One screw of each servo on our quadrotor has nothing to bite into, because the servo's lead needs a slot in the same place. Please design what the screw threads into.

Datum: servo output axis x 0, pointing outward, and the seat's top face z 0, in mm. The servo's pocket ends at x 6 and the round seat at radius 12. The slot between them is 4.8 wide and open at the top. The lead passes through it first, as the servo is lowered. Your piece goes in afterwards from outside, and the seat's wall will get a window to suit it, beginning 2.5 below the top.

The screw is a 2.2 × 9.5 thread-former at x 8, through a 1.6 tab. A hard landing can pull it up with about 90 N. Twenty a year.

The piece has to bridge the slot from below, so I make it wider than the slot: 8.8 mm against 4.8. Its upper corners are cut at 45°, and these shoulders bear on the lips that the seat keeps above its window. The sloping lips also print without support. The shoulders have about 22 mm² of bearing in plan, so a 90 N pull presses with some 4 MPa.

It runs from x 6 to the seat's outline and is rounded to match, so nothing stands proud. Small chamfers on its inner end help it into the window.

The screw reaches 7.9 mm below the seat's top, so it has 5.4 mm of thread in a nut 6 mm high. The pilot is 1.7 mm and goes right through.

I print it in ABS, solid, because a sparse filling would strip. The pilot stands upright in the print, which keeps it round.

The model, in CadQuery:

```python
"""Tab nut. Slides into the seat's window once the servo is in, and takes the screw of its outer tab. z = 0 is its top"""

import cadquery as cq

PILOT_D = 1.7
LEAD_IN = 0.4
SEAT_R = 12
SERVO_PLAY = 0.2
LEAD_SLOT = 4.8
TAB_NUT_W = 8.8
TAB_NUT_H = 6
SERVO_L = 23.6
SERVO_W = 11.6
SERVO_MIDDLE = (SERVO_W - SERVO_L) / 2         # middle of the case, from the output
TAB_PITCH = 28
TAB_HOLES = [(SERVO_MIDDLE + side * TAB_PITCH / 2, 0) for side in (-1, 1)]
POCKET_END = SERVO_W / 2 + SERVO_PLAY


def tab_nut_section(play):
    """Its sloping shoulders bear on the seat's lips, which thus print without support."""
    width = TAB_NUT_W + 2 * play
    height = TAB_NUT_H + 2 * play
    return (
        cq.Sketch()
        .push([(0, -height / 2)])
        .rect(width, height)
        .reset()
        .vertices(">Y")
        .chamfer((TAB_NUT_W - LEAD_SLOT) / 2 + play)
        .reset()
    )


nut = (
    cq.Workplane("YZ")
    .workplane(offset=POCKET_END)
    .placeSketch(tab_nut_section(0))
    .extrude(SEAT_R)
    .intersect(cq.Workplane("XY").circle(SEAT_R).extrude(-TAB_NUT_H))
)
nut = nut.edges("|Z").edges("<X").chamfer(LEAD_IN)
nut = nut.copyWorkplane(cq.Workplane("XY")).pushPoints([TAB_HOLES[1]]).hole(PILOT_D)

result = nut
```
